This housing carries the left drive wheel of a 5 kg floor robot and keeps its dirt from the inside. Positions are x ahead of the axle, y left of the robot's middle, z above the floor, in mm.

- The wheel's arm swings 35° down on a 5 mm pin at x 47, z 22. Its boss fills y 101 to 115.
- A steel cheek at y 115.2 holds the pin's outer end, with screws at (57.5, 26.2) and (60, 33).
- Stop the arm when up, at its 5.2 mm ear at (-12.1, 59), y 101 to 103; and when down, at its flank, 3.3 from (36.4, 20.8).
- Anchor its spring (8.5 N) at (-38.5, 62), y 108.
- Hold a limit switch by two 2 mm holes, 6.5 apart, about (34.2, 61.1), 108° from forward.
- Chassis posts: x -30, 15, 60; y 88.5; top z 40.
- Chassis floor: top z 32, open for the wheel at x -42 to 58, y 92.6 to 141, and on to x 64.4 up to y 121.
- The robot's side wall: inner face at y 154 up to x 66, turning in to y 148 at x 71; the wall ends at x 72.5.
- The upper shell screws down at x -4, y 108, z 83.
- Tyre: 75 across, y 116 to 138, loaded to 50 N.
- Cables leave inboard, near the top front.
- 300,000 a year.

Pivot, stops, spring and switch all have to keep their places relative to each other, so one moulding holds them all. Glass-filled PBT keeps it stiff.

It is a box with 2 mm walls, open below and outboard, so that the arm with its wheel goes in from the side. Its ceiling clears the raised tyre by about 6 mm. The inboard wall, 2.2 mm thick, carries every post, and most of the thick ones are cored from behind against sink marks.

The pin is pressed into a 4.95 mm bore in a boss that ends 0.2 mm from the arm. Two joined posts hold the cheek, so the pin is held at both ends.

With 50 N on the tyre, the upper stop takes 50 x 47 / 69 = 34 N. It acts 7 mm from the wall on a 6 mm post with a 2.6 mm core, which gives about 12 MPa at the root.

Three ears rest on the chassis posts, and an 18 x 7 mm slot passes the cables.

The moulding alone would not keep all the dirt out: its outer edge ends at y 144, 10 mm short of the side wall, and the slot is open round the cables. So a 2 mm strip of soft foam is glued round the inside of its roof and both ends once the arm is in, on the outer 6 mm, which lie beyond the tyre. It stands 11 mm past the edge (narrowing from x 66 to 5 mm at x 71 and beyond), 1 mm more than the gap, and so presses on the side wall. A slit 6 mm up from its rear foot passes a sensor's cable. In the slot, a slit foam plug of 20 x 9 x 5 mm is pressed in round the cables.

The side wall's vent slots run forward past the strip's rear end, to x -32, and would lead dirt round it. The side wall's designer is asked to cover them on the inside with adhesive film, from x -49 to -31 and z 43 to 85.

The model, in CadQuery:

```python
"""Left wheel hood, mirrored from the right one.

The model's x runs ahead of the axle, its y up from the floor and its z to the robot's right, so the brief's y is the model's -z.
"""

import math
import cadquery as cq

WALL, THIN = 2.5, 2  # shells; modules
STEEP = 0.6  # draft on tall walls and seats
SIDES = (1, -1)  # left, right
PILOT, CLEAR, BOSS = 2.4, 3.2, 6.4  # for ST2.9 screws in plastic
SMALL_BOSS = 5.2
FLOOR = 32
PEG = 2.02  # the limit switch is pressed onto two pegs
SWITCH_PEGS = 6.5
DECK_SCREW = (-4, 108)
PINION = 12
GEAR = 48
MODULES = (0.5, 0.7, 0.8)
SECOND_X = MODULES[2] * (PINION + GEAR) / 2
FIRST_X = SECOND_X + MODULES[1] * (PINION + GEAR) / 2
MOTOR_X = FIRST_X + MODULES[0] * (PINION + GEAR) / 2
CASE_H = 12
CASE_R, CASE_END_R = 22.9, 15.9
CASE_EARS = [(x, s * y) for x, y in ((-4, 24.3), (52, 18.6)) for s in SIDES]
WHEEL_R = 37.5
ARM_Y, ARM_RISE, DROP = 115, 20, 35
PIVOT = (47, 22)  # x and z of the arm's pin
HOOK = (-38.5, 62)
SPRING_Y = 108
SPRING_POST = 6.1
HOOK_TOP = SPRING_Y + 4.8
CHEEK_POSTS = [(57.5, 26.2), (60, 33)]
CHEEK_Y = ARM_Y + 0.2
FINGER = (72.5, 0)
HOOD_X, HOOD_Y, HOOD_TOP = (-46, 75.5), (92.8, 95, 144), 83.3
HOOD_SLOT = (42, 60, 72.5, 79.5)  # passes the plug of its cables, and is then stopped with foam
HOOD_EARS, HOOD_EAR_Y, HOOD_EAR_Z = (-30, 15, 60), 88.5, 40


def polar(r, angle, about=(0, 0)):
    return about[0] + r * math.cos(math.radians(angle)), about[1] + r * math.sin(math.radians(angle))


def turn(point, angle, about=(0, 0)):
    return polar(math.dist(point, about), angle + math.degrees(math.atan2(point[1] - about[1], point[0] - about[0])), about)


def outline(corners, z, inset=0):
    """A wire at z through anticlockwise corners (x, y), or (x, y, radius), moved inward by the inset."""
    points, runs = [cq.Vector(c[0], c[1], z) for c in corners], []
    for k, corner in enumerate(corners):
        a = (points[k] - points[k - 1]).normalized()
        b = (points[(k + 1) % len(points)] - points[k]).normalized()
        bend = math.atan2(a.cross(b).z, a.dot(b))
        here = points[k] + cq.Vector(-a.y - b.y, a.x + b.x, 0) * (inset / (1 + a.dot(b)))
        if len(corner) > 2:
            r = corner[2] - math.copysign(inset, bend)
            reach = r * math.tan(abs(bend) / 2)
            middle = here + (b - a).normalized() * (r / math.cos(bend / 2) - r)
            runs.append([here - a * reach, middle, here + b * reach])
        else:
            runs.append([here])
    edges = []
    for run, following in zip(runs, runs[1:] + runs[:1]):
        if len(run) > 1:
            edges.append(cq.Edge.makeThreePointArc(*run))
        edges.append(cq.Edge.makeLine(run[-1], following[0]))
    return cq.Wire.assembleEdges(edges)


def rect(x0, x1, y0, y1):
    return [(x0, y0), (x1, y0), (x1, y1), (x0, y1)]


def prism(corners, start, end):
    """The outline at its true size at start, narrowing by the draft toward end."""
    inset = abs(end - start) * math.tan(math.radians(STEEP))
    return cq.Workplane(obj=cq.Solid.makeLoft([outline(corners, start), outline(corners, end, inset)], True))


def posts(d, places, start, end):
    """Round posts or cored holes, of diameter d at start and narrowing by the draft toward end."""
    height = abs(end - start)
    cone = cq.Solid.makeCone(
        d / 2,
        d / 2 - height * math.tan(math.radians(STEEP)),
        height,
        cq.Vector(0, 0, 0),
        cq.Vector(0, 0, math.copysign(1, end - start)),
    )
    return cq.Workplane("XY", origin=(0, 0, start)).pushPoints(places).eachpoint(lambda loc: cone.moved(loc), True)


def link(a, ra, b, rb):
    """Two circles and their tangents, as thick as the hood's side wall."""
    way, side = math.degrees(math.atan2(b[1] - a[1], b[0] - a[0])), math.degrees(math.acos((ra - rb) / math.dist(a, b)))
    return (
        cq.Workplane("XY", origin=(0, 0, HOOD_Y[0]))
        .moveTo(*polar(ra, way + side, a))
        .threePointArc(polar(ra, way + 180, a), polar(ra, way - side, a))
        .lineTo(*polar(rb, way - side, b))
        .threePointArc(polar(rb, way, b), polar(rb, way + side, b))
        .close()
        .extrude(HOOD_Y[1] - HOOD_Y[0])
    )


CASE_SLANT = math.degrees(math.asin((CASE_R - CASE_END_R) / MOTOR_X))


def on_arm(point, drop=0):
    """x and z of a point of the left wheel arm's sketch, with the wheel dropped by that angle."""
    x, z = turn(point, ARM_RISE)
    return turn((x, z + WHEEL_R), drop, PIVOT)


RETRACT_POST = polar(SMALL_BOSS / 2 + 2.94, 65, on_arm(CASE_EARS[0]))
DROP_POST = on_arm(turn((29, -CASE_R - 3.3), CASE_SLANT), DROP)
DROPPED = on_arm(FINGER, DROP)  # here a finger on the dropped arm has pressed the switch's lever in by 1.4
DROP_SWITCH_WAY = math.degrees(math.atan2(DROPPED[1] - PIVOT[1], DROPPED[0] - PIVOT[0])) + 11
DROP_SWITCH = polar(-8.5, DROP_SWITCH_WAY - 90, polar(-3.5, DROP_SWITCH_WAY, DROPPED))
DECK_BOSS_Z = 74.4


def hood_section(inset, foot=FLOOR):
    (x0, x1), top = HOOD_X, HOOD_TOP - inset
    return [
        (x0 + inset, foot),
        (x1 - 9.5 - inset * 1.1, foot),
        (x1 - 9.5 - inset * 1.1, 35 + inset / 4, 6),
        (x1 - inset, 50, 10 - inset),
        (x1 - inset, top, 18 - inset),
        (x0 + inset, top, 9 - inset),
    ]


# The right hood, sketched in (x, z), with z of the piece running outboard
back, face, edge = HOOD_Y
hood = prism(hood_section(0, FLOOR - 0.05), edge, back)
hood = hood.cut(prism(hood_section(THIN, 10), edge, face))  # a foam strip, glued inside the edge, reaches on to the side wall

cheek_x0, cheek_x1 = DROP_POST[0] - 3.3, CHEEK_POSTS[0][0]
cheek = (
    cq.Workplane("XY", origin=(0, 0, back))
    .center((cheek_x0 + cheek_x1) / 2, (23 + FLOOR + 2) / 2)
    .rect(cheek_x1 - cheek_x0, FLOOR + 2 - 23)
    .extrude(face - back)
    .union(link(DROP_POST, 3.6, PIVOT, 5.3))
    .union(link(PIVOT, 5.3, CHEEK_POSTS[0], 4))
    .union(link(CHEEK_POSTS[0], 4, CHEEK_POSTS[1], 3.5))
)
hood = hood.union(cheek)

# Seat of the arm's pin, with a lead-in
seat = ARM_Y - CASE_H - THIN - 0.2
hood = hood.union(posts(10.4, [PIVOT], face, seat))
hood = hood.cut(cq.Workplane("XY", origin=(*PIVOT, back)).circle(4.95 / 2).extrude(ARM_Y - back))
hood = hood.cut(
    cq.Workplane(obj=cq.Solid.makeCone(4.95 / 2 - 0.1, 4.95 / 2 + 0.4, 0.5, cq.Vector(*PIVOT, seat - 0.5), cq.Vector(0, 0, 1)))
)

# Cheek posts and the web between them
a, b = CHEEK_POSTS
way = math.degrees(math.atan2(b[1] - a[1], b[0] - a[0]))
web = [polar(1.3, way - 90, a), polar(1.3, way - 90, b), polar(1.3, way + 90, b), polar(1.3, way + 90, a)]
hood = hood.union(posts(BOSS + 0.1, CHEEK_POSTS, face, CHEEK_Y)).union(prism(web, face, CHEEK_Y))
hood = hood.cut(posts(PILOT, CHEEK_POSTS, CHEEK_Y, CHEEK_Y - 9))
hood = hood.cut(posts(3, CHEEK_POSTS, back, CHEEK_Y - 10.8))

# Stops of the arm, anchor of its spring, pegs of the drop switch
hood = hood.union(posts(7, [DROP_POST], face, ARM_Y))
hood = hood.union(posts(6, [RETRACT_POST], face, ARM_Y - CASE_H + 0.3))
hood = hood.cut(posts(3.2, [DROP_POST], back, ARM_Y - 1.8))
hood = hood.cut(posts(2.6, [RETRACT_POST], back, ARM_Y - CASE_H - 1.5))
hood = hood.union(posts(SPRING_POST + 0.1, [HOOK], face, HOOK_TOP))
hood = hood.cut(posts(PILOT, [HOOK], HOOK_TOP, face + 3))
hood = hood.union(
    cq.Workplane("XY", origin=(0, 0, face))
    .pushPoints([polar(s * SWITCH_PEGS / 2, DROP_SWITCH_WAY, DROP_SWITCH) for s in SIDES])
    .circle(PEG / 2)
    .extrude(5)
)
x0, x1, y0, y1 = HOOD_SLOT
hood = hood.cut(
    cq.Workplane("XY", origin=((x0 + x1) / 2, (y0 + y1) / 2, back))
    .rect(x1 - x0, y1 - y0)
    .extrude(face - back)
    .edges("|Z")
    .fillet(2)
)

# Ears for the chassis, and a boss for the upper shell's screw
for x in HOOD_EARS:
    hood = hood.union(prism(rect(x - 3.7, x + 3.7, HOOD_EAR_Z, HOOD_EAR_Z + WALL), back, HOOD_EAR_Y - 3.6))
hood = hood.union(
    prism(rect(DECK_SCREW[0] - 3.3, DECK_SCREW[0] + 3.3, DECK_BOSS_Z, HOOD_TOP - 1.2), face, DECK_SCREW[1] + 3.2)
)
hood = hood.cut(
    prism(rect(DECK_SCREW[0] - 1.7, DECK_SCREW[0] + 1.7, DECK_BOSS_Z + 1.6, HOOD_TOP - 2.2), back, DECK_SCREW[1] - 3)
)
hood = hood.cut(
    cq.Workplane("XZ", origin=(0, HOOD_EAR_Z - 1, 0))
    .pushPoints([(x, HOOD_EAR_Y) for x in HOOD_EARS])
    .circle(CLEAR / 2)
    .extrude(HOOD_EAR_Z - 1 - 140)
)
hood = hood.cut(
    cq.Workplane("XZ", origin=(0, DECK_BOSS_Z + 0.7, 0))
    .pushPoints([DECK_SCREW])
    .circle(PILOT / 2)
    .extrude(DECK_BOSS_Z + 0.7 - 140)
)

result = hood.mirror("XY")
```
